- Closes the hatch through which a circuit board is taken out of a robot's forearm, on its underside.
- Datum: the hatch's middle; x along the arm. The hatch is 156 × 46 mm in a flat 2 mm sheet.
- M4 threads in that sheet at x = ±70, y = ±30.
- Between sheet and cover lies 3 mm sponge, held at 2 mm by 8 mm rings at the screws. Squeezed, it pushes with about 25 kPa.
- Room: the arm is 80 mm wide; clamping straps cross it beyond x = ±91.
- Rain, road spray and the odd scrape; no other load.
- One to a robot, 20 a year.

Only sealing and scrapes matter here, so a flat plate is enough: 2 mm 5052-H32, laser-cut and powder coated.

At 176 × 72 mm it overlaps the hatch by 10 mm at the ends and 13 mm along the sides, which gives the sponge a proper land. It stops 3 mm short of each strap, so the cover comes off with the straps in place. Corners of 6 mm radius leave nothing sharp. Four 4.5 mm holes take the M4 screws.

The screws stand 140 mm apart along the arm. Between them the sponge bows the sheet outward by perhaps half a millimetre, out of 1 mm of squeeze. Soft sponge can follow that, but the middle of the long edges is the first place to look in a spray test.

The part in CadQuery (millimetres):

```python
"""Board cover."""

import cadquery as cq


def both_sides(points):
    """The points and their mirror images across the x axis."""
    return [(x, side * y) for x, y in points for side in (-1, 1)]


CLEAR = {3: 3.4, 4: 4.5, 5: 5.5, 6: 6.6, 8: 9, 10: 11}
BOARD_COVER = (176, 72, 2)
BOARD_COVER_SCREWS = both_sides([(-70, 30), (70, 30)])

length, width, thickness = BOARD_COVER
result = (
    cq.Workplane("XY")
    .box(length, width, thickness, centered=(True, True, False))
    .edges("|Z")
    .fillet(6)
    .faces(">Z")
    .workplane(origin=(0, 0, thickness))
    .pushPoints(BOARD_COVER_SCREWS)
    .hole(CLEAR[4])
)
```
